- Six of these hold the upper deck of a small teaching car above the lower one, with 30 mm between the deck faces.
- Below: a 1.5 mm deck with a 3.2 mm hole, and an M3 nut 2.4 mm high under it.
- Above: a 1.5 mm deck, held by an M3 × 6 screw from the top.
- Load: 15 N on the upper deck, which may rest mostly on one post; tightening torque of M3 screws by hand.
- The buyer removes the upper deck often to reach the battery, and must be able to hold the post against turning.
- Dry indoor use.
- 120,000 a year.

The post needs a male thread below, a female thread above and flats to hold. Hexagon bar in free-cutting brass C360 gives the flats without milling. It is sawn, then turned and threaded at each end, and brass threads stand repeated use.

The body is 30 mm long and 4.7 mm across flats, which leaves 0.85 mm of wall outside the M3 thread. Even 15 N on one post is negligible for it.

The stud is 6 mm long. Deck and nut take 3.9 mm, so 2.1 mm shows below the nut. A neck 2.3 mm across and 1 mm long lets the thread run out inside the deck's thickness, and the shoulder seats flat.

The upper screw enters 6 − 1.5 = 4.5 mm. The thread is 7 mm deep in a 9.5 mm hole, so the screw clamps before it bottoms. Both ends of the hexagon are chamfered.

The part in CadQuery (millimetres):

```python
"""Standoff."""

import math
import cadquery as cq

POST_AF, POST_L, STUD_L, POST_CHAMFER = 4.7, 30, 6, 0.4
POST_TAP, POST_DRILL = 7, 9.5
STUD_NECK = (2.3, 1)  # thread relief


def turned(points):
    """Revolves a section of (radius, z) about the z axis."""
    return cq.Workplane("XZ").polyline(points).close().revolve(360, (0, 0, 0), (0, 1, 0))


neck_d, neck_l = STUD_NECK
flat = POST_AF / math.sqrt(3) - POST_CHAMFER
standoff = (
    cq.Workplane("XY")
    .polygon(6, 2 * POST_AF / math.sqrt(3))
    .extrude(POST_L)
    .intersect(turned([(0, 0), (flat, 0), (flat + 1, 1), (flat + 1, POST_L - 1), (flat, POST_L), (0, POST_L)]))
    .union(turned([(0, 0), (neck_d / 2, 0), (neck_d / 2, -neck_l), (1.5, -neck_l), (1.5, 0.4 - STUD_L),
                   (1.1, -STUD_L), (0, -STUD_L)]))
    .cut(turned([(0, POST_L), (1.7, POST_L), (1.5, POST_L - 0.2), (1.5, POST_L - POST_TAP), (1.25, POST_L - POST_TAP),
                 (1.25, POST_L - POST_DRILL), (0, POST_L - POST_DRILL - 0.75)]))
)

result = standoff
```
